At each end of a patient hoist's spreader bar hangs one suspension strap of the harness. Please design the hook that holds it, two per bar, 600 a year.

It is joined to the bar's arm: 8 mm steel plate with a vertical end edge 40 mm tall. Take the top corner of that edge as datum. The strap ends in a sewn eye of webbing 25 mm wide and 1.5 mm thick. It pulls down with 1,470 N, half of the 300 kg safe load, and must settle in one place when the patient sways.

A sprung gate shuts the hook, so that the eye can go on but not come off by itself. The gate turns on a 4 mm cross pin that the hook must hold. Its closing face is 6 mm inboard of that pin, and it reaches 32 mm below it. It has to land on the hook's shank.

Carers hang the strap by hand near the patient's head, so there can be no sharp edges.

Webbing wants a round seat and the patient wants no corners, so I bend the hook from round bar. It is S355, which welds well to the arm, and is powder coated with the finished bar.

The strap's middle pulls 21 mm outside the shank's centre. On 12 mm bar that bends the shank to 1,470 × 21.4/170 = 185 MPa, plus 13 in tension. A 10 mm bar would reach about 340 MPa, too near the yield of 355.

The shank runs straight for 32 mm along the arm's edge, which gives the weld its length. Then the seat slopes 16° down and outward, so the strap slides to the same place each time. The back rises with a 6° lean, and the tip comes in over the shank, leaving a mouth of about 20 mm for the folded eye. All three bends have a 14.5 mm centre-line radius, so one bending tool does them. The bar must be bent hot, at about 900 °C, and cool in air: cold, the outer side of each bend would stretch by 6/14.5 = 41%, where S355 is only sure of 22%, and could crack.

The 4 mm hole for the gate's pin goes through the tip, 6 mm outboard of the shank's outer face. The gate then overlaps the shank's top by about 5 mm. Both ends are chamfered 1 mm.

CAD program (FreeCAD, mm):

```python
"""Hook. x runs outward from the bar's middle, z up from the underside of the bar's central boss.
The datum, the top corner of the arm's end edge, lies at x = 233, z = -12.1."""

import math
import FreeCAD as App
import Part
from FreeCAD import Vector

BOSS_D = 32
ARM_SLOPE = 15
ARM_END = 233
ARM_ROOT_Z = 46
ARM_END_Z = ARM_ROOT_Z - (ARM_END - BOSS_D / 2) * math.tan(math.radians(ARM_SLOPE))
HOOK_D, HOOK_BEND, HOOK_DROP, HOOK_SEAT, HOOK_SEAT_SLOPE = 12, 14.5, 43, 55, 16
HOOK_BACK, HOOK_BACK_LEAN, HOOK_TIP, HOOK_TIP_SLOPE = 68, 6, 56, 27
LATCH_T = 1
LATCH_EAR = 4
LATCH_PIN = (4, 24)


def polar(radius, angle):
    return radius * math.cos(math.radians(angle)), radius * math.sin(math.radians(angle))


def course(points, radius):
    """The lines and arcs of a path of corners, each rounded to the radius."""
    edges, start = [], points[0]
    for before, point, after in zip(points, points[1:], points[2:]):
        a, b = (point - before).normalize(), (after - point).normalize()
        half = a.getAngle(b) / 2
        reach = radius * math.tan(half)
        arc_start, arc_end = point - a * reach, point + b * reach
        arc_mid = point + (b - a).normalize() * (radius / math.cos(half) - radius)
        edges.append(Part.LineSegment(start, arc_start).toShape())
        edges.append(Part.Arc(arc_start, arc_mid, arc_end).toShape())
        start = arc_end
    return [*edges, Part.LineSegment(start, points[-1]).toShape()]


def hook_path():
    """Down the arm's end, across as the strap's seat, up the back and in to the tip."""
    points = [Vector(ARM_END + HOOK_D / 2, 0, ARM_END_Z)]
    for length, angle in ((HOOK_DROP, -90), (HOOK_SEAT, -HOOK_SEAT_SLOPE), (HOOK_BACK, 90 + HOOK_BACK_LEAN), (HOOK_TIP, 180 - HOOK_TIP_SLOPE)):
        x, z = polar(length, angle)
        points.append(points[-1] + Vector(x, 0, z))
    return points


path = hook_path()

LATCH_BACK = LATCH_EAR + 2 * LATCH_T  # from the pivot to the face that shuts on the hook's shank
LATCH_X = ARM_END + HOOK_D + LATCH_BACK
LATCH_AT = (LATCH_X, path[-1].z - (LATCH_X - path[-1].x) * math.tan(math.radians(HOOK_TIP_SLOPE)))

profile = Part.Wire([Part.Circle(path[0], Vector(0, 0, 1), HOOK_D / 2).toShape()])
hook = Part.Wire(course(path, HOOK_BEND)).makePipeShell([profile], True, False)
end_edges = [e for e in hook.Edges if any((e.CenterOfMass - p).Length < 0.01 for p in (path[0], path[-1]))]
hook = hook.makeChamfer(1, end_edges)
hook = hook.cut(Part.makeCylinder(LATCH_PIN[0] / 2, 2 * HOOK_D, Vector(LATCH_AT[0], -HOOK_D, LATCH_AT[1]), Vector(0, 1, 0)))

result = hook
Part.show(result)
```
